Design the hollow grip of a washing brush; cleaner flows through it to the bristles. Heights are measured down from its top face.

- Top: a brass hose inlet screws in, with an M10 x 1 stud 22 mm long under a 17 mm shoulder. Its bore is 5 mm, and the grip should not throttle the flow further.
- Bottom: a steel ferrule, 32 mm outside, 31 mm inside and 32 mm long, is crimped over grip and bristle knot. Its upper edge lies at 108 mm, because a strap on the machine holds it when stowed. The knot is 31 mm across and fills the ferrule's lower 20 mm.
- Stowed, the brush's axis is 24 mm from a flat plate.

If the bristles clog, the inside sees up to 0.57 bar. The hand is wet and greasy, and the cleaner is water-based. We build 3,000 brushes a year.

Polypropylene stands up to grease and water-based cleaner, and 3,000 a year suits an injection mould.

The mould shapes most of the form. Below the thread the bore widens all the way, from 10 to 27 mm, so a core can draw out at the bristle end. The outside grows from both ends towards a 32 mm ring, where the mould can part. Walls stay at about 2 to 3.5 mm, to cool evenly. Pressure hardly matters: 0.057 x 13.5 / 1.9 = 0.4 MPa at the wide end.

The thread is 24 mm deep, enough for the inlet's whole 22 mm stud. A core that unscrews forms it.

The grip tapers from 14 to 19 mm over 88 mm, then flares to the ring, which stops a greasy hand from sliding onto the bristles. Under the ring, a spigot 12 mm long fills the part of the ferrule that the knot leaves free. It narrows from 31 to 30.75 mm to lead the ferrule on, and the ferrule ends flush with the ring.

The part in CadQuery (millimetres):

```python
"""Brush handle."""

import cadquery as cq

M10F = (10, 1)
GRIP = [(14, 0), (19, -88), (23, -98), (32, -105), (32, -108), (31, -108), (30.75, -120)]
GRIP_IN = [(M10F[0], 0), (M10F[0], -24), (14.5, -89), (19, -100), (26.5, -107), (27, -120)]

result = (
    cq.Workplane("XZ")
    .polyline([(d / 2, z) for d, z in GRIP + GRIP_IN[::-1]])
    .close()
    .revolve(360, (0, 0), (0, 1))
)
```
